The lower end of a robot's spring balancer swings on a fixed pivot, which is yours to design; 300 a year.

It stands out from an iron lug on the frame, 89 mm thick, whose machined face is the datum. You may bore and thread the lug from that face. The balancer's eye holds a spherical roller bearing, 50 × 90 × 28, centred 47 mm out. Its inner ring must be clamped, and may be touched up to a diameter of 64. A washer with an M12 screw will hold it from the outer end.

The balancer pulls square to the pivot with up to 18.2 kN, and its direction swings through about 150° with every stroke. The joint must not work loose in three-shift use. The pivot has to go in and come out from the outer side, with ordinary spanners. Oil mist and wash water.

The pull acts 47 mm out, so the root bends with 18.2 × 47 = 855 N m. On a 50 mm section that is 70 MPa, light work for heat-treated 42CrMo4.

The joint matters more than the shank. A pilot of 49.98 mm, 38 long, takes the side load in the lug, and an M36 × 2 thread behind it pulls a 62 mm collar against the face. At 700 N m the thread gives about 97 kN, enough to keep the collar closed under that bending. A relief of 32.6 mm separates thread and pilot. Friction under the collar holds only about 0.15 × 97 = 15 kN, less than the full pull, so the pin can creep within the pilot's play as the pull swings, and could unscrew. The thread therefore goes in with medium-strength thread-locker, which a spanner can still undo.

The collar is 33 mm long and sets the bearing's place. Two flats, 55 across, take the spanner. The journal is 50.02 mm and 27.5 long, half a millimetre shorter than the ring, so the washer clamps the ring. The pin is turned from bar; pilot and journal are ground in one holding so that they run true.

The model, in CadQuery:

```python
"""Balancer pin. It stands on its threaded end at z = 0, outer end up; the lug's face, the datum, lies at z = 72."""

import cadquery as cq

LEAD = 0.5  # lead-in chamfer of turned pieces


def step_line(steps):
    """(radius, z) along steps of (diameter, length), with a lead-in on each open corner."""
    points, z = [], 0
    for k, (d, length) in enumerate(steps):
        r = d / 2
        opens = [not 0 <= j < len(steps) or d - steps[j][0] > 2 * LEAD for j in (k - 1, k + 1)]
        points += [(r - LEAD, z), (r, z + LEAD)] if opens[0] else [(r, z)]
        z += length
        points += [(r, z - LEAD), (r - LEAD, z)] if opens[1] else [(r, z)]
    return points


def length_of(steps):
    return sum(length for _, length in steps)


def turned(points):
    """A section of (radius, z) points, revolved about Z."""
    return cq.Workplane("XZ").polyline(points).close().revolve(360, (0, 0, 0), (0, 1, 0))


CHEEK_OUT = 285
BALANCER_Y = 332
STUB = [(36, 30), (32.6, 4), (50 - 0.02, 38)]  # the screwed-in end of a pivot shaft: M36 x 2, relief, pilot
EYE_BORE, EYE_SEAT = 50, 28  # sealed spherical roller bearing BS2-2210, 50 x 90 x 28
JOURNAL = (EYE_BORE + 0.02, EYE_SEAT - 0.5)  # short, so that the end washer clamps the ring
BALANCER_PIN = [*STUB, (62, BALANCER_Y - EYE_SEAT / 2 - CHEEK_OUT), JOURNAL]
PIN_FLATS, PIN_FLATS_L = 55, 26  # for the spanner that tightens it to 700 N m

# For the end washer's screw.
THREAD, THREAD_DEPTH, PITCH = 12, 26, 1.75
TAP_DRILL = 10.3
DRILL_DEPTH = THREAD_DEPTH + 3 * PITCH

length = length_of(BALANCER_PIN)
pin = turned([(0, 0), *step_line(BALANCER_PIN), (0, length)])

end_thread = turned([
    (0, 0),
    (THREAD / 2, 0),
    (THREAD / 2, -THREAD_DEPTH),
    (TAP_DRILL / 2, -THREAD_DEPTH),
    (TAP_DRILL / 2, -DRILL_DEPTH),
    (0, -DRILL_DEPTH - 0.6 * TAP_DRILL / 2),
]).translate((0, 0, length))

flats = (
    cq.Workplane("XY", origin=(0, 0, length_of(BALANCER_PIN[:-1])))
    .pushPoints([(-(PIN_FLATS + 10) / 2, 0), ((PIN_FLATS + 10) / 2, 0)])
    .rect(10, 40)
    .extrude(-PIN_FLATS_L)
)

result = pin.cut(end_thread).cut(flats)
```
